This rod turns an air piston's stroke into a robot wrist's 90 degree swing: it drives a 30-tooth, module 1.5 pinion whose axis lies 29 mm from the rod's own, with up to 1,180 N over 35.3 mm of travel, and holds up to 3.4 kN while locked in normal running. With the piston down, and measured up from the pinion's axis, the piston's seat ends at 55.5 mm and a 16 x 2 O-ring seals the rod at 48.7 mm; a bronze bush of 16.03 mm bore guides it. If pressure fails, a 5 mm spring bolt at the height of the pinion's axis, a quarter turn round the rod from the teeth, must hold the wrist within 20 degrees of where it was, and 300 rods are needed a year.

One round rod can be piston rod and rack at once, if the seal only ever meets its plain part. The 12 tooth gaps therefore end 11.1 mm above the pinion's axis. At full lift the seal's middle sits at 48.7 - 35.3 = 13.4 mm on the rod, just clear of them.

The teeth are cut into the 16 mm round with their tips at its surface, and are 9.3 mm wide at the pitch line. One tooth bears 1,180/(9.3 x 1.5 x 0.45) = 190 MPa in motion, which 42CrMo4 takes, and 540 MPa while locked, which is to be tested. The teeth are induction hardened against wear, and the rod is then ground to 15.96 mm for bush and seal.

Six holes of 5.2 mm, 3.5 mm deep, lie 7.07 mm apart along the side. That is 18 degrees a step, within the 20 allowed.

The upper end has an M6 thread for the piston. The rod is turned from bar, 98 mm long.

CAD program (build123d, mm):

```python
"""Wrist rack. The piston rod. Its plain end goes through the seal from below, so no tooth or hole passes it; the lock bolt finds a hole every 18 degrees."""

import math
from build123d import *

C_SWING = 90
PITCH = {3: 0.5, 4: 0.7, 5: 0.8, 6: 1, 8: 1.25, 10: 1.5, 12: 1.75, 16: 2}
CORE = {3: 2.5, 4: 3.3, 5: 4.2, 6: 5, 8: 6.8, 10: 8.5, 12: 10.2, 16: 14}
C_MODULE = 1.5
C_TEETH = 30
C_R, C_P = C_MODULE * C_TEETH / 2, C_MODULE * math.pi
C_STROKE = C_R * math.radians(C_SWING)
BORE_FLOOR = 51.5
ROD_D = 16
BORE_Y = C_R - C_MODULE + ROD_D / 2
PISTON_PLAY = 1
PISTON_SEAT = 3
PISTON_Z = BORE_FLOOR + PISTON_PLAY
LOCK_AT, LOCK_STEPS, LOCK_D, LOCK_DEPTH = (BORE_Y, 0), 5, 5.2, 3.5
DOWN = (Align.CENTER, Align.CENTER, Align.MAX)
WAYS = {"+x": (1, 0, 0), "-x": (-1, 0, 0), "+y": (0, 1, 0), "-y": (0, -1, 0), "+z": (0, 0, 1), "-z": (0, 0, -1)}


def spots(way, at, points):
    """Places on the face that looks that way and lies at that coordinate; points are the other two coordinates, in the order x, y, z."""
    k = "xyz".index(way[1])
    return [Location(Plane((*p[:k], at, *p[k:]), x_dir=(0, 1, 0) if k == 0 else (1, 0, 0), z_dir=WAYS[way])) for p in points]


def drill(places, d, depth):
    with Locations(*places):
        Cylinder(d / 2, depth, align=DOWN, mode=Mode.SUBTRACT)


def tap(places, d, depth):
    """A blind thread, with the tap drill three pitches deeper."""
    drill(places, d, depth)
    drill(places, CORE[d], depth + 3 * PITCH[d])


def pointed(places, d, depth):
    """A blind hole that ends in the drill's point."""
    drill(places, d, depth)
    with Locations(*[at * Pos(0, 0, -depth) for at in places]):
        Cone(0, d / 2, 0.3 * d, align=DOWN, mode=Mode.SUBTRACT)


def outline(points, radius=0, plane=Plane.XY):
    with BuildSketch(plane) as sketch:
        with BuildLine():
            Polyline(*points, close=True)
        make_face()
        if radius:
            fillet(sketch.vertices(), radius)
    return sketch.sketch


def turned(profile):
    """The half section of a round piece about z, from (diameter, z) points."""
    return outline([(d / 2, z) for d, z in profile], plane=Plane.XZ)


def rack_gap(module, at):
    """The corners of one tooth space at that place on the pitch line, the teeth pointing to +y."""
    tip, root = [math.pi * module / 4 + h * module * math.tan(math.radians(20)) for h in (1, -1.25)]
    return [(at - tip, module), (at - root, -1.25 * module), (at + root, -1.25 * module), (at + tip, module)]


ROD_GAPS = [k * C_P for k in range(-9, 3)]
ROD_FIT, ROD_END, ROD_TOP, ROD_THREAD = ROD_D - 0.04, round(ROD_GAPS[0], 1), PISTON_Z + PISTON_SEAT, 12
ROD_PROFILE = [(0, ROD_END), (ROD_FIT - 2, ROD_END), (ROD_FIT, ROD_END + 1), (ROD_FIT, ROD_TOP - 1.4), (ROD_D - 1, ROD_TOP), (0, ROD_TOP)]
LOCK_HOLES = [(0, LOCK_AT[1] - k * C_STROKE / LOCK_STEPS) for k in range(LOCK_STEPS + 1)]

with BuildPart() as rod:
    revolve(turned(ROD_PROFILE), Axis.Z)
    for z in ROD_GAPS:
        extrude(outline([(C_R - BORE_Y - h, s) for s, h in rack_gap(C_MODULE, z)], plane=Plane.YZ), ROD_D, both=True, mode=Mode.SUBTRACT)
    pointed(spots("+x", ROD_D / 2, LOCK_HOLES), LOCK_D, LOCK_DEPTH)
    tap(spots("+z", ROD_TOP, [(0, 0)]), 6, ROD_THREAD)

result = rod.part
```
